A capacitive probe measures a moving platform to nanometres. It needs a flat, earthed surface on the platform to read.

- Datum: flat floor of a blind bore in the aluminium platform, 7.7 mm across.
- The probe's face lies 6.15 mm from the datum, on the same axis. The gap at rest must be 0.1 to 0.2 mm, and opens by 0.1 in use.
- The probe's electrode is 4.4 mm across with a guard ring outside it. The platform also shifts sideways by 0.1 mm.
- An M3 set screw enters from the side, 2.9 mm from the datum, and must make electrical contact.
- The bore is vented at its floor.
- Vacuum to 10⁻⁶ mbar, 15 to 40 °C, baked at 80 °C.
- We need 100 a year.

The probe reads the distance to this face directly, so flatness and a steady length matter most. A plain cylinder 7.6 mm across and 6 long leaves a gap of 0.15 mm.

It reaches 1.6 mm past the electrode all round. A sideways shift of 0.1 mm therefore never brings the edge into the measured field.

Aluminium 6061 expands like the platform around it and takes the bite of the set screw, which earths it. Glue alone could insulate it. The screw lands near mid-length, away from the measured face.

It is turned from bar with the back first, parted off, and the parted face lapped for the probe. A 0.3 mm chamfer at the back eases it into the bore and clears the corner of the floor, so that it seats flat.

The model, in build123d:

```python
"""Sensor target."""

from build123d import *

EDGE = 0.3
TARGET_D = 7.6
TARGET_T = 6


def rod(d, length, mode=Mode.ADD):
    """A cylinder up from the origin, or down if its length is negative."""
    Cylinder(d / 2, abs(length), align=(Align.CENTER, Align.CENTER, Align.MIN if length > 0 else Align.MAX), mode=mode)


with BuildPart() as target:
    rod(TARGET_D, TARGET_T)
    chamfer(target.edges().sort_by(Axis.Z)[0], EDGE)

result = target.part
```
